Waste-water cup inside the foot of a filter tap. Datum: worktop and tap axis, y to the back.
- Fits a ring 43 mm inside at the worktop, 42.7 mm at its ledge at z 9.5; the ring's 29.7 mm bore continues to a shelf at z 17.
- An 11.1 mm shank passes at x -6. Its circlip holds the cup up from z 1.1. No waste may run down it; an O-ring of 1.5 mm cord can seal under the shelf.
- A foam gasket, bore 30.4 mm, squeezed to 1.4 mm, lies beneath and must stay on the cup.
- Waste enters from 1/4 in tube at (7.5, 7.5) and leaves into 3/8 in tube at (7.5, -7.5).
- A 4 mm pipe carries the waste up from z -2. Its rubber sleeve, 7 mm outside, stands from z 3 to 8. It pours over the drain.
- If the drain blocks, 1 L/min must reach openings in the ring, front and back, z 4 to 8.
- The cup centres the tap in a 31.75 mm hole.
- Volume: 50,000 a year.

Barbs, basin, collar and socket in one watertight piece point to an injection moulding. I choose acetal, which stands constant wetting, with most walls 1.5 to 2 mm. The barbs are thinner, about 1 mm; the collar and the inlet's root are thicker, up to 2.7 and 3.4 mm.

The basin is 38 mm outside on a 42.4 mm flange, which leaves a gutter round it in front of the ring's openings. Front and back, the basin's wall is cut down to sills at z 6.5, 22.7 mm wide. With the drain blocked, water goes over these into the gutter and out.

A collar round the shank rises to z 16.7, well above the sills, with a seat for the O-ring at its top. The pipe's socket is 6.4 mm, so it squeezes the 7 mm sleeve. A funnel leads into the drain's 4.4 mm bore.

Below, the barbs are 4.5 and 6.6 mm with 0.25 mm ridges, on 9 mm roots that stop the tubes. These roots and two pegs beside the shank centre the tap with 0.5 to 0.8 mm of play. The gasket stretches over a 31 mm lip. A small flat on the flange takes the gate.

The model, in CadQuery:

```python
"""Air gap cup."""

from math import radians, tan
import cadquery as cq

DRAFT = 1
EDGE_R = 0.5
GATE_FLAT = 0.35  # keeps the gate's stub of a moulding off its seat
BASE_H = 12
SPIGOT_H = 8
LEDGE_T = 2.5
SHELF_T = 3
GLAND = 1.2
GROOVE_W = 2
PLAY = 0.1
END_PLAY = 0.3
SHANK_D = 25.4 * 7 / 16
SHANK_X = -6
SHANK_HOLE = 11.5
GASKET_T = 2
GASKET_SQUEEZE = 0.6
LIP_D, LIP_Z = 31, 0.2  # the gasket is stretched over this lip of the cup
PEG_D = 3
PEGS = [(SHANK_X, 12.5), (SHANK_X, -12.5)]
CUP_D, BASIN_D, CUP_WALL, CUP_BOSS_WALL, NOTCH_W, SILL_Z = 42.4, 38, 2, 1.5, 24, 6.5  # a gutter round the basin leaves the vent clear
BARB_X, BARB_Y, BARB_ROOT_D, BARB_ROOT_Z, BARB_END_Z, BARB_RIDGE = 7.5, 7.5, 9, -4, -16, 0.25
BRINE_BARB, BRINE_BORE, DRAIN_BARB, DRAIN_BORE = 4.5, 2.6, 6.6, 4.4  # for 1/4 in and 3/8 in tube
J_D = 4
J_FOOT_Z = -2
J_SEAL_Z = 3
J_SOCKET_Z = 9
SHELF_Z = BASE_H + SPIGOT_H - SHELF_T
COLLAR_Z = SHELF_Z - END_PLAY
CUP_Z = GASKET_T - GASKET_SQUEEZE
CUP_RIM_Z = BASE_H - LEDGE_T
SLOPE = tan(radians(DRAFT))


def gate_flat(diameter, z=0):
    """The plane that cuts a flat for the gate on the +x side of a round moulding."""
    return cq.Plane(origin=(diameter / 2 - GATE_FLAT, 0, z), xDir=(0, 1, 0), normal=(1, 0, SLOPE))


def turned(points, x=0, y=0):
    """A profile of (radius, z) points, revolved about the upright axis at x, y."""
    return cq.Workplane("XZ", origin=(x, y, 0)).polyline(points).close().revolve(360, (0, 0, 0), (0, 1, 0))


def barb(outer, x, y):
    """A barbed tail under the cup, on a root that stops the tube."""
    r, middle = outer / 2, (BARB_ROOT_Z + BARB_END_Z) / 2
    return turned([(0, BARB_END_Z), (r - 0.1, BARB_END_Z), (r + BARB_RIDGE, BARB_END_Z + 3), (r, BARB_END_Z + 3.3), (r, middle), (r + BARB_RIDGE, middle + 3),
                   (r, middle + 3.3), (r + 0.05, BARB_ROOT_Z), (BARB_ROOT_D / 2 - 0.1, BARB_ROOT_Z), (BARB_ROOT_D / 2, CUP_Z), (0, CUP_Z)], x, y)


floor_z, tall = CUP_Z + CUP_WALL, COLLAR_Z - CUP_Z
r, basin, lip, socket, gland = CUP_D / 2, BASIN_D / 2, LIP_D / 2, J_D / 2 + GLAND, SHANK_D / 2 + GLAND
lean, rise = (CUP_RIM_Z - floor_z) * SLOPE, tall * SLOPE

cup = turned([(0, CUP_Z), (lip - CUP_BOSS_WALL, CUP_Z), (lip - CUP_BOSS_WALL, LIP_Z), (lip, LIP_Z), (lip, CUP_Z), (r, CUP_Z),
              (r - CUP_WALL * SLOPE, floor_z), (basin, floor_z), (basin - lean, CUP_RIM_Z), (basin - CUP_WALL + lean, CUP_RIM_Z),
              (basin - CUP_WALL, floor_z), (0, floor_z)])
cup = (
    cup.edges("%CIRCLE")
    .filter(lambda e: basin - CUP_WALL - 0.1 < e.radius() < basin + 0.1)
    .fillet(EDGE_R)
)
cup = cup.cut(cq.Workplane(gate_flat(CUP_D, CUP_Z)).rect(CUP_D, CUP_D).extrude(CUP_WALL))

# the basin overflows at the front and the back
sill_w = NOTCH_W - 2 * BASE_H * tan(radians(3))
notch = (
    cq.Workplane("XZ")
    .polyline([(-sill_w / 2, SILL_Z), (sill_w / 2, SILL_Z), (NOTCH_W / 2, SILL_Z + BASE_H), (-NOTCH_W / 2, SILL_Z + BASE_H)])
    .close()
    .extrude(r, both=True)
)
cup = cup.cut(notch)

# collar, sealed to the shank by an O-ring under the base ring's shelf
collar = turned([(0, CUP_Z), (gland + CUP_BOSS_WALL + rise, CUP_Z), (gland + CUP_BOSS_WALL, COLLAR_Z), (0, COLLAR_Z)], SHANK_X)
shank_hole = turned([(0, CUP_Z), (SHANK_HOLE / 2, CUP_Z), (SHANK_HOLE / 2 + rise, COLLAR_Z), (0, COLLAR_Z)], SHANK_X)
groove = cq.Workplane("XY", origin=(SHANK_X, 0, COLLAR_Z)).circle(gland).extrude(-GROOVE_W)
cup = cup.union(collar).cut(shank_hole).cut(groove)

pegs = (
    cq.Workplane("XY", origin=(0, 0, BARB_ROOT_Z))
    .pushPoints(PEGS)
    .circle(PEG_D / 2 - PLAY)
    .extrude(CUP_Z - BARB_ROOT_Z, taper=-DRAFT)
)
cup = cup.union(pegs)

# brine inlet, with the socket for the J-tube
boss = turned([(0, CUP_Z), (socket + CUP_BOSS_WALL + lean, CUP_Z), (socket + CUP_BOSS_WALL, J_SOCKET_Z), (0, J_SOCKET_Z)], BARB_X, BARB_Y)
brine_bore = turned([(0, BARB_END_Z), (BRINE_BORE / 2, BARB_END_Z), (BRINE_BORE / 2 - 0.22, J_FOOT_Z), (J_D / 2 + PLAY, J_FOOT_Z),
                     (J_D / 2 + 2 * PLAY, J_SEAL_Z), (socket, J_SEAL_Z), (socket, J_SEAL_Z + tall), (0, J_SEAL_Z + tall)], BARB_X, BARB_Y)
cup = cup.union(barb(BRINE_BARB, BARB_X, BARB_Y)).union(boss).cut(brine_bore)

# drain, with a funnel
drain_bore = turned([(0, BARB_END_Z), (DRAIN_BORE / 2 + 0.12, BARB_END_Z), (DRAIN_BORE / 2, BARB_ROOT_Z),
                     (DRAIN_BARB / 2 + 0.4, floor_z), (0, floor_z)], BARB_X, -BARB_Y)
cup = cup.union(barb(DRAIN_BARB, BARB_X, -BARB_Y)).cut(drain_bore)

result = (
    cup.edges("%CIRCLE")
    .filter(lambda e: e.radius() < r / 2 and abs(e.Center().z - floor_z) < 0.01)
    .fillet(EDGE_R)
)
```
